Nine pivots hold the folding lattice of a hand riveter together; 72,000 of these pins are needed a year.

- Each passes through four steel links, 3.5 mm thick with 5.1 mm holes: a stack 14.2 mm thick, counting a gap of 0.1 mm between each outer link and its inner neighbour. The outer two turn against the inner two.
- The links must swing freely, with little side play, however firmly the joint is done up.
- Load: up to 3.6 kN across the pin, from the inner pair to the outer pair.
- Folded, one of the pivots enters a recess in the handle. Above the links there is room for 10.7 mm across and 3.3 mm high.
- Vibration and shock as stems snap; the joint must not work loose.
- Wet, outdoor use with oil.

A plain bolt would clamp the links as it is tightened. This one has a shoulder 14.3 mm long, 0.1 mm more than the stack, which with the two gaps gives 0.3 mm of side play in all; the nut draws its washer against the shoulder's end and leaves the links free.

It doesn't do so however firmly the nut is turned. Between the washer's 4.3 mm bore and the edge of the shoulder only 4.7 mm² bear. An M4's usual 3 N·m draws with about 3,750 N, or 800 MPa, which dents and dishes a plain 200 HV washer towards the links. The washer is therefore of the 300 HV sort, whose steel, with a strength of about 960 MPa, bears those 800. The nut is also set at 1.5 N·m, which halves the pressure to 400 MPa, so that even a fitter who doubles the torque leaves the links free; the nylon, not the torque, keeps the nut on.

The shoulder is 4.95 mm across. In double shear, 3,600 / (2 × 19.2) = 94 MPa, which is modest for class 10.9. Bending asks more: 1,800 N on an arm of 3.6 mm, from the middle of an outer link to the middle of its inner neighbour, is 6,480 N·mm. Over a section modulus of 11.9 mm³ that makes 544 MPa, against a yield point of about 900 MPa. Class 8.8, which yields at about 640 MPa, would leave less than a fifth to spare.

Behind it comes an M4 thread. The end is 8 mm long: 0.8 mm for a washer, 5 mm for a nylon-insert nut that resists shaking loose, and 2.2 mm to spare. The button head is 9.5 mm across and 2.75 mm high, so it enters the recess, and takes a 3 mm key.

At 72,000 a year cold heading and thread rolling are the obvious route, in bolt steel 23MnB4. The screws are hardened, zinc plated and baked.

CAD program (CadQuery, mm):

```python
"""Lattice screw."""

import math

import cadquery as cq

LINK_T = 3.5  # so thick that an arm's push of 600 N doesn't bow the open lattice
PLAY = 0.1  # between pieces that move on each other; the shoulders of the screws keep it
LINK_PIN = 4.95
LINK_THREAD = 4  # with a 300 HV washer, and the nut set at 1.5 N·m: little of the washer bears on the shoulder
EDGE = 0.5
LINK_HEAD = (9.5, 2.75, 3)
SCREW_END = (0.7, 8)  # (pitch, length): three pitches stand out of the nut, the chamfer included
STACK = 2 * LINK_T + PLAY  # from the middle plane to the outer face of the lattice
GRIP = 2 * STACK + PLAY  # length of the screws' shoulders


def turned(outline):
    """Revolves (diameter, z) points about z."""
    points = [(d / 2, z) for d, z in outline]
    return cq.Workplane("XZ").polyline(points).close().revolve(360, (0, 0), (0, 1))


def hexagon(flats, z0, z1):
    r = flats / math.sqrt(3)
    corners = [
        (r, 0),
        (r / 2, flats / 2),
        (-r / 2, flats / 2),
        (-r, 0),
        (-r / 2, -flats / 2),
        (r / 2, -flats / 2),
    ]
    return cq.Workplane("XY", origin=(0, 0, z0)).polyline(corners).close().extrude(z1 - z0)


def shoulder_shank(pin, thread, grip):
    """Plain through all that turns on it. The nut draws its washer against the shoulder, and at its set torque doesn't clamp the joint."""
    pitch, length = SCREW_END
    neck, start, tip = thread - 0.65 * pitch, -grip - pitch, -grip - length
    return [(0, 0), (pin, 0), (pin, -grip), (neck, -grip), (neck, start), (thread, start), (thread, tip + EDGE), (thread - 2 * EDGE, tip), (0, tip)]


shank = shoulder_shank(LINK_PIN, LINK_THREAD, GRIP)

head, high, key = LINK_HEAD
screw = (
    cq.Workplane("XZ")
    .moveTo(head / 2, 0.15 * high)
    .lineTo(head / 2, 0)
    .lineTo(0, 0)
    .lineTo(0, high)
    .lineTo(0.65 * key, high)
    .radiusArc((head / 2, 0.15 * high), head / 2)
    .close()
    .revolve(360, (0, 0), (0, 1))
    .union(turned(shank))
    .cut(hexagon(key, 0.3 * high, high))
)

result = screw
```
